- Roof of a drone's electronics bay. With a floor plate 50 mm below, it holds four arms that leave on the diagonals. Datum: bay centre.
- Each arm sits in two clamp blocks, 101 and 156 mm out. Each block offers two M4 threads, 14 mm either side of the arm's axis; the outer block ends at 161 mm.
- Full thrust pushes the outer block up with 1.26 kN and the inner one down with 1.12 kN, shared with the floor.
- Four M3 spacers at (±49, ±120).
- Four 2 mm wall panels, inner faces 127 mm out, each with two 16 mm tabs centred at ±30.
- A circuit board, 132 mm across flats and 160 mm across its cut corners, must lift out through the roof. A screwed lid closes the way against spray.
- A cover outside leaves 264 mm across flats and 332 mm across corners.
- 500 a year.

The plate has to tie eight clamp blocks together and still let a 132 mm board out. I make it an octagon, 263 mm across flats, whose corner faces end flush with the outer blocks at 161 mm. The opening is 180 mm across flats and 172 mm across corners. That leaves 75 mm of plate on each diagonal, where the arms pry, and 41.5 mm along the sides.

It is laser-cut from 3 mm 7075 and anodised. The thickness also gives the lid's eight M3 screws six turns of thread directly in the plate, so no nuts can drop into the electronics. Those holes are drilled and tapped in a jig, 4.5 mm outside the opening.

The tab slots are 16.2 x 2.2 mm, a tenth of a millimetre clear all round. They leave a 2.4 mm strip to the rim, enough to locate a panel that carries no arm load. Corners of outline and opening are rounded to 8 mm.

CAD program (FreeCAD, mm):

```python
"""Upper plate."""

import math
import FreeCAD as App
import Part
from FreeCAD import Vector

ARM_ANGLES = (225, 315, 45, 135)
CLEAR = {3: 3.4, 4: 4.5, 5: 5.5, 6: 6.6}
UPPER_T = 3
BODY_CORNER_R = 161
UPPER_HALF, HATCH_HALF, HATCH_CORNER_R, SPACER_SPAN, PLATE_CORNER = 131.5, 90, 86, (98, 240), 8
LID_LAP = 9
PANEL_T = 2
PANEL_AT = 127
TAB_W, TAB_AT, TAB_PLAY = 16, 30, 0.2
CLAMP_AT = (101, 156)
CLAMP_HOLE_Y = 14
Z_AXIS = Vector(0, 0, 1)


def corners(w, h):
    return [(sx * w / 2, sy * h / 2) for sx, sy in ((1, 1), (-1, 1), (-1, -1), (1, -1))]


def octagon(half_x, front, rear, cut):
    return [(half_x, rear - cut), (half_x - cut, rear), (cut - half_x, rear), (-half_x, rear - cut),
            (-half_x, front + cut), (cut - half_x, front), (half_x - cut, front), (half_x, front + cut)]


def square_octagon(half, corner_r):
    """A square of that half width whose corners are cut off corner_r from the centre."""
    return octagon(half, -half, half, 2 * half - corner_r * math.sqrt(2))


def clamp_holes():
    return [App.Rotation(Z_AXIS, angle).multVec(Vector(r, side * CLAMP_HOLE_Y, 0))
            for angle in ARM_ANGLES for r in CLAMP_AT for side in (-1, 1)]


def tab_slots():
    w, h = PANEL_T + TAB_PLAY, TAB_W + TAB_PLAY
    return [Part.makeBox(w, h, UPPER_T, Vector(PANEL_AT + PANEL_T / 2 - w / 2, side * TAB_AT - h / 2, 0))
            .rotated(Vector(0, 0, 0), Z_AXIS, 90 * k) for k in range(4) for side in (-1, 1)]


def holes(d, places):
    return [Part.makeCylinder(d / 2, UPPER_T, Vector(*place)) for place in places]


def prism(points):
    outline = Part.makePolygon([Vector(x, y, 0) for x, y in points + points[:1]])
    return Part.Face(outline).extrude(Vector(0, 0, UPPER_T))


HATCH, LID_HOLES = (square_octagon(HATCH_HALF + lap, HATCH_CORNER_R + lap) for lap in (0, LID_LAP / 2))


def make_upper_plate():
    plate = prism(square_octagon(UPPER_HALF, BODY_CORNER_R)).cut(prism(HATCH))
    upright = [e for e in plate.Edges if e.BoundBox.ZLength > UPPER_T / 2]
    plate = plate.makeFillet(PLATE_CORNER, upright)
    return plate.cut(
        holes(CLEAR[4], clamp_holes())
        + holes(CLEAR[3], corners(*SPACER_SPAN))
        + holes(3, LID_HOLES)
        + tab_slots()
    )


result = make_upper_plate()
Part.show(result)
```
